240 a year of this bar are needed. Two hang under each sliding stage, one on either side of a fixed centre bar. One of the pair is also the track that a friction drive pushes on.

Datum: bar's centreline along y, z up.
- Slide's seat at z 2.5, with M1.6 screws from above at y ±5, ±15, ±25 and ±35.
- Crossed rollers, 1.5 diameter, centred at x 2.3, z 0; the centre bar's face is at x 2.65, its 90 degree groove 0.75 deep.
- Cage 46 long, moving 15.5 each way, kept in by M1.6 end screws.
- Base below at z -2.5, with a step up to -2.2.
- Drive tip: alumina, 20 mm crown, 56 N, on the plane x -1.95 at z -0.4; the stage moves 31 each way.
- The other bar carries a 3.5 wide scale tape underneath. Four M2 set screws in the slide press on its back, x -1.95, at z 0 and y ±10.5 and ±31.5, and take out the rollers' play before the bar is tightened.

The drive tip sets the material. A 20 mm crown at 56 N gives a contact 0.36 wide and about 810 MPa, which would start to dent annealed steel. I use 440C, milled from flat bar, hardened through and ground, so the back of the bar is as good a track as the groove is a raceway.

The section is 3.9 x 4.5 with one 90 degree groove 0.75 deep. Its underside at z -2 clears the base's step by 0.2 and is wide enough for the scale tape, so both bars of a pair are the same piece.

The length of 80 leaves the cage 1.5 of reserve at each end of travel.

Eight M1.6 threads at 10 mm pitch run through the bar. They leave 0.4 to the groove's root, so they stay at M1.6. Each end has one more, 3.2 deep, for the screw that keeps the cage in.

The part in CadQuery (millimetres):

```python
"""Long outer bar."""

import cadquery as cq

LONG_BAR = 80
BAR_W = 3.9
BAR_H = 4.5
BAR_SEAT = 2.5
BAR_PITCH = 10
GUIDE_W, VEE_DEEP = 17, 0.75  # drawn with play, which the set screws take out before the bars are tightened
BAR_X = (GUIDE_W - BAR_W) / 2
END_DEEP = 3.2


def bar_grid(length, rows=2):
    return 2 * BAR_X, BAR_PITCH, rows, length // BAR_PITCH


def vee(x, z, deep):
    return [(x, z + deep), (x - deep, z), (x, z - deep)]


OUTER_SECTION = [(-BAR_W / 2, BAR_SEAT), (-BAR_W / 2, BAR_SEAT - BAR_H), (BAR_W / 2, BAR_SEAT - BAR_H),
                 *vee(BAR_W / 2, 0, VEE_DEEP)[::-1], (BAR_W / 2, BAR_SEAT)]
length = LONG_BAR

bar = (
    cq.Workplane("XZ")
    .polyline(OUTER_SECTION).close()
    .extrude(length / 2, both=True)
    .faces(">Z").workplane(origin=(0, 0, 0))
    .rarray(*bar_grid(length, 1))
    .hole(1.6)
)
for end in ("<Y", ">Y"):
    bar = bar.faces(end).workplane(origin=(0, 0, 0)).hole(1.6, END_DEEP)

result = bar
```
